First moving link of a robot arm: it turns on joint J1 and houses the whole drive of J2, square to it. 400 a year.

Origin where both axes cross; J1 is z, J2 is y.
- J1's output flange: Ø69.96, from z = -91.5 to -83. It has six radial M3 threads and two radial 4 mm dowel holes at z = -86.5: the threads every 60° from x, the dowel holes at 15° and 165° from x toward y.
- J2's drive: its seam with the next link is at y = -17.5, and the drive reaches 77 mm behind that. A cable retainer on its back reaches 86 mm, and the wires that turn round over it about 90 mm. Its front is Ø69.96 for 10 mm, with a Ø73 collar ending 2.5 mm behind the seam. It has the same radial holes, 5.5 mm behind the seam, their angles counted from x toward z.

Ten thin wires run from J1's hollow shaft to the back of J2's drive. The next link folds back ±130°, so keep y < 0 free between 41 and 57 mm below J2. Further down it comes in from the side: 75 mm below J2 it reaches x = ±39.

Peak torque is 107 N m. The arm is splashed and wiped, and must look clean.

A hollow bent neck between two crossed barrels can't be milled from outside, and a die-casting die couldn't release it. Sand casting in A356 round a single core makes it in one piece, and suits 400 a year. The ends are then faced and bored, and the outside is powder coated.

The J2 barrel is 82 mm outside and closed at y = 78, which leaves room for the wires behind the drive. The neck moves aside as it descends: 57 mm below J2 it lies between y = 0 and 47, so the folded arm has its space there. Lower down, 74 mm below J2, it is 72 mm wide. At 76 mm the next link, folded to 130°, would come within about 0.5 mm of it. Sand castings are easily 0.5 mm out on each side, so the two could touch. At 72 mm at least 1.3 mm is left, and two such castings with 0.1 mm of powder coat on each take 1.2 mm. Inside, the neck is the wires' way.

The walls are 4 mm, but 3.2 mm round the rim of J2's closed end. In the neck, 107 N m of twist gives about 107,000 / (2 x 2,050 x 4) = 6.5 MPa, and 107 N m of bending from J2 about 107,000 / 8,000 = 13 MPa, so casting sets the wall, not strength.

Both bores are 70 mm H7. A shoulder 2.5 mm behind J2's seam stops the drive's collar. The radial screws and dowels lie in grooves 0.8 mm deep, which sealing bands can cover.

CAD program (build123d, mm):

```python
"""Shoulder link."""

from bisect import bisect
from collections import namedtuple
from dataclasses import dataclass
from functools import cache
from math import copysign, cos, pi, radians, sin
from build123d import *

J1_SEAM = 92
PITCH = {2: 0.4, 2.5: 0.45, 3: 0.5, 4: 0.7, 5: 0.8, 6: 1, 8: 1.25, 10: 1.5, 16: 1}
TAP_DRILL = {2: 1.6, 2.5: 2.05, 3: 2.5, 4: 3.3, 5: 4.2, 6: 5, 8: 6.8, 10: 8.5}
X, Y, Z = Vector(1, 0, 0), Vector(0, 1, 0), Vector(0, 0, 1)
SEAM_GAP = 0.3
BAND_AT = 5.5
FLANGE_TOP = 9
BEARING_WIDTH = 4
BEARING_LIP = 1
PILLAR_HIGH = 9
BOARD_THICK = 1.6
KEY_D = 4
COLLAR_WIDE = 1.5
COLLAR_END = -2.5
WAVE_ROOM = 1
TUBE_SEAL_WIDE = 3
COUNTER_THICK = 1
POLE_PAIR = 2.4
PILLAR_ANGLES = (90, 210, 330)
BAND_STRETCH = 0.8


@dataclass(frozen=True)
class Module:
    """One size of joint module. z = 0 is the seam between its two links, and the output looks along +z."""

    d: int  # reducer and seat
    skin: int  # the link round it
    gear: int  # strain-wave size
    ratio: int
    rated: int
    peak: int
    speed: int
    ring_end: int  # lengths: output bearing, strain-wave set, stator
    gear_long: int
    motor_long: int
    tube: int  # cable tube
    shaft: int  # bore of the rotor's bearings
    bearing: int
    race: tuple  # output bearing: pitch circle and roller
    hold: float  # the brake's torque
    count: int  # screws in each ring
    hub_circle: int
    hub_screw: tuple
    hub_pin: tuple
    side_screw: tuple
    plug: str
    plug_at: float
    amps: float  # the most that comes in by its plug
    phase_wire: str

    z_gear = property(lambda m: -m.ring_end)
    z_spigot = property(lambda m: m.z_gear - 4)
    z_housing = property(lambda m: m.z_gear - m.gear_long)
    z_motor = property(lambda m: m.z_housing - BEARING_LIP - BEARING_WIDTH)
    z_plate = property(lambda m: m.z_motor - m.motor_long - 0.5)
    z_nose = property(lambda m: min(m.z_housing + 6.5, m.z_gear - 5 - TUBE_SEAL_WIDE))
    z_wave = property(lambda m: m.z_plate - BEARING_WIDTH)
    z_rear = property(lambda m: m.z_plate + WAVE_ROOM)
    z_brake = property(lambda m: m.z_wave - COUNTER_THICK)
    z_board = property(lambda m: m.z_brake - PILLAR_HIGH)
    z_back = property(lambda m: m.z_board - BOARD_THICK)
    z_tail = property(lambda m: m.z_back - 3.5)
    watts = property(lambda m: 5 * round(m.rated * m.speed / 215))
    collar_room = property(lambda m: m.d + 2 * COLLAR_WIDE + 0.4)
    guard = property(lambda m: m.tube + 3)
    stator = property(lambda m: m.d - 12)
    air_gap = property(lambda m: round(0.6 * m.stator))
    seat = property(lambda m: m.shaft + 6)
    band = property(lambda m: 2 * m.side_screw[0] + 0.5)
    band_bore = property(lambda m: m.skin - 2 * GROOVE_DEEP - BAND_STRETCH)
    lead_at = property(lambda m: m.d / 2 - 10)
    disc = property(lambda m: m.d - 30)
    pole_pairs = property(lambda m: round(pi * (m.shaft + 7.4) / POLE_PAIR))
    bundle = property(lambda m: 3.6 if m.plug == "JST PH" else 4.2)
    loop = property(lambda m: PITCH_SEAM[m] + BARREL_END[m] - LINK_WALL + m.z_back - 3)  # how far behind the board the bus wires turn round
    side_angles = property(lambda m: spaced(m.count, 45 if m.count == 4 else 0))
    face_angles = property(lambda m: [a + 180 / m.count for a in m.side_angles])
    key_angles = property(lambda m: (90 / m.count, 180 - 90 / m.count))  # not opposite, so a link goes on one way only
    pillars = property(lambda m: [polar(m.d / 2 - 3.3, a) for a in PILLAR_ANGLES])
    long_screw = property(lambda m: 5 * round((2 - m.z_housing) / 5))


LARGE = Module(70, 82, 20, 100, 60, 107, 180, 13, 16, 22, 12, 17, 6703, (47, 4), 1, 6, 30, (4, 20), (5, 24), (3, 10), "JST XH", 18, 8.4, "AWG18")
MEDIUM = Module(60, 70, 17, 80, 30, 56, 225, 11, 13, 15, 10, 15, 6702, (39, 3), 0.7, 6, 24, (3, 16), (4, 20), (2.5, 8), "JST XH", 15.5, 8.4, "AWG20")
SMALL = Module(50, 60, 14, 80, 10, 30, 225, 10, 12, 12, 8, 12, 6701, (30, 2.5), 0.4, 4, 19, (3, 16), (4, 20), (2.5, 8), "JST PH", 13, 5, "AWG22")
LINK_WALL = 4
GROOVE_DEEP = 0.8
CAST_STOCK = 2
PITCH_SEAM = {LARGE: 17.5, MEDIUM: 13.5, SMALL: 12.5}  # from the arm's middle plane, toward -y
BARREL_END = {LARGE: 78, MEDIUM: 69, SMALL: 62}
Link = namedtuple("Link", "pitch roll seam rows")
# The neck's rows: z, half width, the two sides in y, and fullness. At z = -74 it is narrow enough for the next link to fold past.
SHOULDER_LINK = Link(LARGE, LARGE, -J1_SEAM, ((-81, 41, -41, 41, 2), (-74, 36, -36, 41, 2), (-66, 33, -16, 43, 2.1), (-57, 31, 0, 47, 2.4), (-48, 32, 5, 54, 2.7), (-38, 34, 3, 61, 2.8), (-26, 37, -2, 65, 2.8), (-10, 39, -4, 66, 2.8)))
Drilling = namedtuple("Drilling", "at along d depth kind through sink counter")


def hole(at, along, d, depth, kind="drill", through=True, sink=0, counter=None):
    """A drilled, reamed or tapped hole; sink is a countersink's diameter, counter a counterbore's (diameter, depth)."""
    return Drilling(Vector(at), Vector(along).normalized(), d, depth, kind, through, sink, counter)


def reamed(at, along, d, depth, through=True):
    return hole(at, along, d, depth, "ream", through)


def polar(r, angle, z=0):
    return Vector(r * cos(radians(angle)), r * sin(radians(angle)), z)


def spaced(count, first=0):
    return [first + 360 * k / count for k in range(count)]


def broken(profile):
    """The corners of a (radius, z) profile; a third number chamfers that corner."""
    points = []
    for before, corner, after in zip([profile[-1], *profile], profile, [*profile[1:], profile[0]]):
        here = Vector(corner[:2])
        ends = [here + (Vector(other[:2]) - here).normalized() * corner[2] for other in (before, after)] if corner[2:] else [here]
        points += [(round(p.X, 4), round(p.Y, 4)) for p in ends]
    return points


def turned(profile, on=Plane.XY, mode=Mode.ADD, rounds=()):
    """Revolves a profile about the Z axis of a plane; rounds are (corner, radius)."""
    with BuildSketch(Plane(on.origin, on.x_dir, -on.y_dir)) as half:
        Polygon(*broken(profile), align=None)
        for corner, radius in rounds:
            fillet(half.vertices().sort_by_distance(corner)[0], radius)
    revolve(half.sketch, Axis(on.origin, on.z_dir), mode=mode)


def drilled(holes):
    """Cuts a list of holes. Threads are plain at the major diameter; blind holes end in the drill's point."""
    cutters = []
    for h in holes:
        r = h.d / 2
        mouth = [(h.sink / 2 + 2, -2), (r, h.sink / 2 - r)] if h.sink else [(r, -0.5)]  # a countersink is cut from outside the neck's slight swell at its foot
        if h.counter:
            mouth = [(h.counter[0] / 2, -0.5), (h.counter[0] / 2, h.counter[1]), (r, h.counter[1])]
        end = [(r, h.depth + 0.5), (0, h.depth + 0.5)] if h.through else [(r, h.depth), (0, h.depth + 0.6 * r * (h.kind != "ream"))]
        if h.kind == "tap" and not h.through:
            core, floor = TAP_DRILL[h.d] / 2, h.depth + 2 * PITCH[h.d]
            end = [(r, h.depth), (core, h.depth), (core, floor), (0, floor + 0.6 * core)]
        section = Face(Wire.make_polygon([(a, 0, b) for a, b in [(0, mouth[0][1]), *mouth, *end]]))
        cutters.append(Plane(h.at, z_dir=h.along) * Solid.revolve(section, 360, Axis.Z))
    add(cutters, mode=Mode.SUBTRACT)


def moved(plane, holes):
    return [h._replace(at=plane.from_local_coords(h.at), along=plane.from_local_coords(h.along) - plane.origin) for h in holes]


def key_holes(m, z):
    """The radial dowels under a band: they clock a link on its module and carry the torque."""
    return [reamed(polar(m.skin / 2 - GROOVE_DEEP, a, z), -polar(1, a), KEY_D, (m.skin - m.d) / 2) for a in m.key_angles]


def eased(rows, z):
    """A row's sizes at z, on curves that pass through the given rows and never overshoot them."""
    z = min(max(z, rows[0][0]), rows[-1][0])
    k = min(bisect([r[0] for r in rows], z), len(rows) - 1) - 1
    rate = lambda j, i: (rows[j + 1][i] - rows[j][i]) / (rows[j + 1][0] - rows[j][0]) if 0 <= j < len(rows) - 1 else 0
    slope = lambda j, i: 2 * rate(j - 1, i) * rate(j, i) / (rate(j - 1, i) + rate(j, i)) if rate(j - 1, i) * rate(j, i) > 0 else 0
    h = rows[k + 1][0] - rows[k][0]
    t = (z - rows[k][0]) / h
    return [(1 + 2 * t) * (1 - t) ** 2 * rows[k][i] + t * (1 - t) ** 2 * h * slope(k, i) + t * t * (3 - 2 * t) * rows[k + 1][i] + t * t * (t - 1) * h * slope(k + 1, i) for i in range(1, len(rows[0]))]


def neck(rows, low, high):
    """A smooth solid along z through full ellipses."""
    sections, count = [], round((high - low) / 5)
    for k in range(count + 1):
        z = low + (high - low) * k / count
        half, y0, y1, full = eased(rows, z)
        reach = lambda a: (abs(cos(radians(a))) ** full + abs(sin(radians(a))) ** full) ** (-1 / full)
        points = [Vector(half * p.X, (y0 + y1) / 2 + (y1 - y0) / 2 * p.Y, z) for p in (polar(reach(a), a) for a in spaced(20, 90))]
        sections.append(Wire([Edge.make_spline(points, periodic=True, parameters=list(range(21)))]))
    return Solid.make_loft(sections)


def inset(rows, z):
    """The row at z of the room that leaves an even wall."""
    near = [(eased(rows, z + LINK_WALL * sin(radians(a))), LINK_WALL * cos(radians(a))) for a in range(-75, 76, 15)]
    return (z, min(r[0] - w for r, w in near), max(r[1] + w for r, w in near), min(r[2] - w for r, w in near), eased(rows, z)[3])


def pitch_plane(m):
    """A pitch module's frame in either of its links."""
    return Plane((0, -PITCH_SEAM[m], 0), X, -Y)


def roll_plane(link):
    return Plane.XY.offset(link.seam)


def groove(m, z):
    floor, half = m.skin / 2 - GROOVE_DEEP, m.band / 2
    return [(floor, z - half), (floor, z + half), (floor + 1.5, z + half + 0.4), (floor + 1.5, z - half - 0.4)]


def side_holes(m, z):
    """The radial screws under a band."""
    d = m.side_screw[0]
    return [hole(polar(m.skin / 2 - GROOVE_DEEP, a, z), -polar(1, a), d + 0.2, (m.skin - m.d) / 2, sink=round(2.24 * d + 0.4, 2)) for a in m.side_angles]


def rim_holes(m, z):
    return side_holes(m, z) + key_holes(m, z)


def module_room(m, length):
    """Cored room round a module, with stock on its seat."""
    seat, room = m.d / 2 - CAST_STOCK, m.skin / 2 - LINK_WALL
    return [(0, 0), (seat, 0), (seat, -m.ring_end), (room, seat - room - m.ring_end), (room, -length), (0, -length)]


@cache
def barrel_skin(link):
    """A round foot, a neck that swings aside, and the barrel of the next pitch joint."""
    m = link.pitch
    end, r = -PITCH_SEAM[m] - BARREL_END[m], m.skin / 2
    with BuildPart() as skin:
        with BuildSketch(Plane(pitch_plane(m).origin, X, -Z)) as half:
            with BuildLine():
                Polyline((0, end), (0, -SEAM_GAP), (r, -SEAM_GAP), (r, end + 2))
                TangentArc((0, end), (r, end + 2), tangent=(1, 0))
            make_face()
            fillet(half.vertices().sort_by_distance((r, end + 2))[0], 7)
        revolve(axis=Axis.Y)
        add(neck(link.rows, link.seam + SEAM_GAP, link.rows[-1][0]))
        turned(groove(m, -BAND_AT), pitch_plane(m), Mode.SUBTRACT)
        turned(groove(link.roll, BAND_AT), roll_plane(link), Mode.SUBTRACT)
    return skin.part


@cache
def barrel_room(link):
    m, mouth = link.pitch, link.roll.d / 2 - CAST_STOCK
    deep = PITCH_SEAM[m] + BARREL_END[m] - LINK_WALL - 0.5
    rows = [(link.seam + FLANGE_TOP + 2, mouth, -mouth, mouth, 2), *(inset(link.rows, z) for z in range(link.seam + 17, -10, 4))]
    with BuildPart() as room:
        turned(module_room(m, deep), pitch_plane(m), rounds=[((m.skin / 2 - LINK_WALL, -deep), 4)])
        add(neck(rows, link.seam, -0.25 * m.skin))
    return room.part


def barrel_holes(link):
    return moved(pitch_plane(link.pitch), rim_holes(link.pitch, -BAND_AT)) + moved(roll_plane(link), rim_holes(link.roll, BAND_AT))


def socket(d, mouth, floor):
    """An H7 bore with its lead-in."""
    inward = copysign(0.5, floor - mouth)
    return [(0, mouth - inward), (d / 2 + 1, mouth - inward), (d / 2, mouth + inward), (d / 2, floor), (0, floor)]


def module_seat(m, on):
    """The bore for a module's bearing housing, and the shoulder for its collar."""
    turned(socket(m.collar_room, -SEAM_GAP - 0.5, COLLAR_END), on, Mode.SUBTRACT)
    turned(socket(m.d, COLLAR_END, -m.ring_end - 4), on, Mode.SUBTRACT)


link = SHOULDER_LINK

m = link.pitch
with BuildPart() as piece:
    add(barrel_skin(link))
    add(barrel_room(link), mode=Mode.SUBTRACT)
    module_seat(m, pitch_plane(m))
    turned(socket(link.roll.d, SEAM_GAP, FLANGE_TOP), roll_plane(link), Mode.SUBTRACT)
    drilled(barrel_holes(link))

result = piece.part
```
